- Job: keep mud and hose water out of the gap between a bicycle pedal's fixed spindle and its turning body.
- Datum: the end face of the spindle's spanner hexagon, which the seal sits against.
- Spindle: a neck 12.5 mm in diameter and 5 mm long from the datum, with a fillet of 1 mm radius where it meets the hexagon, then tapering down.
- Body: its mouth starts 7.2 mm from the datum, with a 16.0 mm bore and a lead-in that opens to 16.7 mm.
- Behind it, a second seal's face stands 12.2 mm from the datum.
- The seal stays on the spindle; the body turns round it at pedalling speed, greased.
- It goes on over the spindle's thin end by hand, before the spindle enters the body.
- Yearly need: 60,000.

One piece has to grip the neck and rub lightly in the bore, so it is nitrile rubber, which stands grease.

The bore is 12.0 mm, stretched by 0.5 mm on the neck. Its end is rounded by 1 mm to suit the fillet, so it grips over the neck's straight 4 mm. Beyond that the seal is hollow and leaves a lip 1 mm thick. The lip is 16.4 mm across, so it presses into the 16.0 mm bore by 0.2 mm a side, and a lip that thin can give. At 9.4 mm long, the seal reaches 2.2 mm into the mouth and stays 2.8 mm short of the second seal.

It is compression-moulded. The mould parts at the back face, which keeps flash off the lip's rubbing surface. Two ribs ring the outside near the hexagon; the grooves are only 0.6 and 0.8 mm deep, so the rubber strips out of the mould.

The part in CadQuery (millimetres):

```python
"""Dust seal. Two ribs and a lip; the bore grips the spindle's neck, the lip presses into the body's mouth."""

import cadquery as cq

NECK_D = 12.5
NECK_R = 1
SEAL_R, SEAL_L = 8.2, 9.4
SEAL_RIBS = [(0, SEAL_R, 0.4), (1, SEAL_R, 0.4), (1.2, 7.6, 0), (1.5, 7.6, 0), (1.7, SEAL_R, 0.4), (2.7, SEAL_R, 0.4),
             (3.1, 7.4, 0.4), (4.7, SEAL_R, 1)]
SEAL_BORE, SEAL_LIP = NECK_D - 0.5, [(SEAL_L, SEAL_R, 0.4), (SEAL_L, SEAL_R - 1, 0), (6, SEAL_R - 1, 0)]


def rounded(corners):
    """The face inside an outline."""
    points = [c[:2] for c in corners]
    face = cq.Sketch().polygon([*points, points[0]])
    for x, y, radius in corners:
        if radius:
            face = face.vertices(cq.selectors.NearestToPointSelector((x, y, 0))).fillet(radius).reset()
    return face


corners = [(0, SEAL_BORE / 2, NECK_R), *SEAL_RIBS, *SEAL_LIP, (5, SEAL_BORE / 2, 0)]

result = cq.Workplane("XY").placeSketch(rounded(corners)).revolve(360, (0, 0, 0), (1, 0, 0))
```
